In a hand-operated load switch, this piece passes the handle's torque to a pinion, after some lost motion. Positions run forwards from the floor of the pinion's bore.

- Shaft: 6 mm square, rear end at 2.1 mm, with an M3 thread in that end. It must be held to this piece.
- Pinion: bore 12.2 mm, from 0 to 10.9. Two opposite windows reach 9.4 mm radius; seen from the front, one runs from −20.5° to 55.5°, anticlockwise from the right. The floor has a 6.6 mm hole.
- Case: a face at 11.1, with a 12.2 mm bore from there to 15.4. A sliding bar passes at 16.4.
- At rest, with the shaft's flats level, it turns 23° clockwise or 13° anticlockwise before it drives.
- 7 Nm in use, 21 Nm when forced.
- 20,000 a year.

The piece is a small sleeve with two dogs, a blind square socket and a screw hole. At 20,000 a year zinc die casting gives all of that in one shot, wholly in one die half.

The lost motion places the dogs: nominally 2.5° to 42.5°, and the same opposite. I take 0.8° off each flank for play. They are 10.8 mm long and reach 9 mm radius. At 21 Nm each carries 21 / (2 × 0.0075) = 1.4 kN, about 33 MPa in shear at its root. Their front ends stop just behind the case's face, which keeps the driver in.

The body is 12 mm across and 15.3 long, tapering forwards by 0.5° for draft. The socket is 6.3 mm square at its mouth and closes to about 6.1 at its floor, so the shaft fits closely there. Over the corners 1.4 mm of wall is left. A 2 mm floor with a 3.2 mm hole takes an M3 screw into the shaft.

The part in CadQuery (millimetres):

```python
"""Driver. Forwards is -Y, and the floor of the pinion's bore lies at y = -17.6."""

from math import cos, radians, sin
import cadquery as cq

DRAFT = 0.5
DRIVER_R = 6
NOSE_REAR = 17.7
NOSE_FLOOR = 28.7
NOSE_FRONT = 33
SCREW_HOLE = 3.2
DRIVER_DOG = 40
DRIVER_DOG_END = 2.5
DRIVER_DOG_R = 9
SHAFT = 6
SHAFT_REAR = 19.7


def polar(r, angle):
    return r * cos(radians(angle)), r * sin(radians(angle))


def sector(plane, r, start, end):
    return (
        plane.moveTo(0, 0)
        .lineTo(*polar(r, start))
        .threePointArc(polar(r, (start + end) / 2), polar(r, end))
        .close()
    )


rear = cq.Workplane("XZ", origin=(0, -NOSE_REAR, 0))

part = rear.circle(DRIVER_R).extrude(NOSE_FRONT - NOSE_REAR, taper=DRAFT)

dog = sector(rear, DRIVER_DOG_R, DRIVER_DOG_END + 0.8, DRIVER_DOG_END + DRIVER_DOG - 0.8).extrude(
    NOSE_FLOOR - 0.2 - NOSE_REAR, combine=False, taper=DRAFT
)
for turn in (0, 180):
    part = part.union(dog.rotate((0, 0, 0), (0, 1, 0), turn))

shaft = (
    cq.Workplane("ZX", origin=(0, -NOSE_FRONT, 0))
    .rect(SHAFT + 0.3, SHAFT + 0.3)
    .extrude(NOSE_FRONT - SHAFT_REAR, taper=DRAFT)
)
screw_hole = rear.circle(SCREW_HOLE / 2).extrude(SHAFT_REAR - NOSE_REAR, combine=False)

result = part.cut(shaft).cut(screw_hole)
```
